Design the swinging handle by which a full poultry drinker is carried, or hung for weeks outdoors. Measure from the middle of its pivot axis, which runs left to right.

- Load: 190 N hanging; 272 N in a hard lift, without a permanent bend.
- A hook of 6 mm rod must find the middle by itself.
- Pivots: 4.4 mm eyes in plastic ears, each with a 3.6 mm throat open below. The ears span 141 to 147 mm from the centre. Behind each, a rib at 138.4 mm can take an inward push.
- The handle swings over the fitted lid, 300 mm square with 49.5 mm corner radii. The lid's edge is 17 mm above the axis and its grip reaches 115 mm above.
- Folded to the back, it stays within 210 mm of the axis.
- 50,000 a year, fitted without tools.

Each end carries 95 N. If the ends could slide inward, a 4 mm wire would see 95 × 144 / 6.28 = 2,200 MPa at its middle, more than spring wire stands. The ends must therefore push on the ribs, and each gets an upset head, 6.5 mm across and 2 mm thick, between rib and ear. The same head cannot pull out through the 4.4 mm eye. The program draws the wire as it sits when fitted. It must be made with each knee bent 5 degrees further, so that the ends press inward on the ribs even without a load, which eases the loaded peak. That leaves an estimated 860 MPa at 190 N; the hard lift is still to be tested.

The material is carbon spring steel, bent on a CNC machine, headed, then zinc plated and baked.

The legs stand at ±155 mm, 3 mm clear of the lid. A level crossbar at the legs' height of 139.5 mm would hit the lid's edge, which lies about 150 mm from the axis. The shoulders therefore rise at 17 degrees, and the middle peaks a further 16 mm, with an 8 mm inside radius that centres the hook.

CAD program (CadQuery, mm):

```python
"""Bail. One length of round wire, headed at both ends."""

import math
import cadquery as cq

THRUST_X = 138.5  # a rib on the wall takes the bail's inward push
WIRE_D = 4
LEG_X, LEG_L, KNEE_R, END_R = 155, 139.5, 30, 6
SHOULDER_SLOPE, PEAK_HALF, PEAK_H, PEAK_R = 17, 22, 20, 10  # the peak centres a hook
HEAD_D, HEAD_H, HEAD_PLAY = 6.5, 2, 0.2  # an upset head lies between each ear and its thrust rib


def bail_path():
    """The wire's centre line, standing upright on its pivot axis."""
    shoulder = LEG_L + (LEG_X - PEAK_HALF) * math.tan(math.radians(SHOULDER_SLOPE))
    side = [(THRUST_X + HEAD_PLAY, 0), (LEG_X, 0), (LEG_X, LEG_L), (PEAK_HALF, shoulder)]
    radii = [END_R, KNEE_R, PEAK_R]
    points = [*side, (0, shoulder + PEAK_H), *[(-x, z) for x, z in side[::-1]]]
    radii = [*radii, PEAK_R, *radii[::-1]]

    path = cq.Workplane("XZ").moveTo(*points[0])
    for before, corner, after, r in zip(points, points[1:], points[2:], radii):
        corner = cq.Vector(*corner)
        back = (cq.Vector(*before) - corner).normalized()
        ahead = (cq.Vector(*after) - corner).normalized()
        half = back.getAngle(ahead) / 2
        start = corner + back * (r / math.tan(half))
        middle = corner + (back + ahead).normalized() * (r / math.sin(half) - r)
        end = corner + ahead * (r / math.tan(half))
        path = path.lineTo(start.x, start.y).threePointArc((middle.x, middle.y), (end.x, end.y))
    return path.lineTo(*points[-1]).wire()


wire_end = (THRUST_X + HEAD_PLAY, 0, 0)
bail = cq.Workplane("YZ", origin=wire_end).circle(WIRE_D / 2).sweep(bail_path())
head = cq.Workplane("YZ", origin=wire_end).circle(HEAD_D / 2).extrude(HEAD_H)

result = bail.union(head).union(head.mirror("YZ"))
```
